Background: the driven wheel of an indoor crate robot bolts straight onto a gearhead, whose bearing carries it. The hub is the wheel's metal core.

Requirements, measured along the axle from the gearhead's output face, outward positive:

- The output flange is 40 mm in diameter, with seven M5 threads and one 5 mm dowel hole, equally spaced on a 31.5 mm circle.
- A stepped pin locates the wheel. Its 5.03 mm shank is pressed into the hub, and its nose slides into the flange. No press force may reach the gearhead.
- The gearhead's fixed nose, 64 mm in diameter, ends at -7 mm. A fixed arm, 96 mm across, ends at -31 mm.
- A tread is cured on: 200 mm outside, 22 mm thick, 50 mm wide, centred at +4 mm.
- Load is up to 490 N on the tread, and 20 N m at peak.
- Screws go in from outside. 400 are needed yearly.

Everything but the bolt circle is round, so the hub is turned from a sawn disc of 6061-T6 in two chuckings.

The rim is 156 mm outside and 6 mm thick, to suit the tread. Both sides are dished to 144 mm: the gearhead's nose enters from one side and the screwdriver from the other. The 10 mm web lies beneath the tread's middle, so the wheel load hardly tips the rim about it.

A 3 mm deep recess fits over the 40 mm flange and centres the wheel. It leaves 7 mm of metal under the screws. Their friction carries the torque: 7 x 5 kN x 0.1 x 15.75 mm = 55 N m against 20.

The eighth hole is 5 mm, for the pin. It is countersunk on the inner side, from where the pin is pressed in on the bench, before the wheel meets the gearhead.

The model, in CadQuery:

```python
"""Wheel hub. z = 0 is the inner side. The recess sits on the gearhead's 40 mm output pilot."""

import math
import cadquery as cq

DOWN = (0, 0, -1)
CLEAR = {3: 3.4, 4: 4.5, 5: 5.5, 6: 6.6, 8: 9}  # clearance holes, ISO 273 medium
WHEEL_W = 50
HUB_D, HUB_DISH, HUB_WEB, HUB_BORE = 156, 144, (18, 28), 18
OUTPUT_D = 40
OUTPUT_PCD = 31.5
OUTPUT_PILOT = 3
DOWEL_HOLE, DOWEL_MOUTH = 5, 5.6  # H7, in flange and hub; the hub's is countersunk


def circle_of(diameter, count, start=0):
    return [(diameter / 2 * math.cos(a), diameter / 2 * math.sin(a)) for a in (math.radians(start + 360 * k / count) for k in range(count))]


OUTPUT_DOWEL, *OUTPUT_SCREWS = circle_of(OUTPUT_PCD, 8)

rim, dish, (inner, outer), pilot = HUB_D / 2, HUB_DISH / 2, HUB_WEB, OUTPUT_D / 2
hub = (
    cq.Workplane("XZ")
    .moveTo(HUB_BORE / 2, inner + OUTPUT_PILOT)
    .lineTo(pilot, inner + OUTPUT_PILOT)
    .lineTo(pilot, inner + 0.5)
    .lineTo(pilot + 0.5, inner)
    .lineTo(dish - 3, inner)
    .tangentArcPoint((3, -3))
    .lineTo(dish, 0)
    .lineTo(rim, 0)
    .lineTo(rim, WHEEL_W)
    .lineTo(dish, WHEEL_W)
    .lineTo(dish, outer + 3)
    .tangentArcPoint((-3, -3))
    .lineTo(HUB_BORE / 2, outer)
    .close()
    .revolve(360, (0, 0), (0, 1))
)
hub = (
    hub.copyWorkplane(cq.Workplane("XY", origin=(0, 0, outer)))
    .pushPoints(OUTPUT_SCREWS)
    .hole(CLEAR[5])
)
hub = (
    hub.copyWorkplane(cq.Workplane(cq.Plane((*OUTPUT_DOWEL, inner + OUTPUT_PILOT), (1, 0, 0), DOWN)))
    .pushPoints([(0, 0)])
    .cskHole(DOWEL_HOLE, DOWEL_MOUTH, 90)
)

result = hub
```
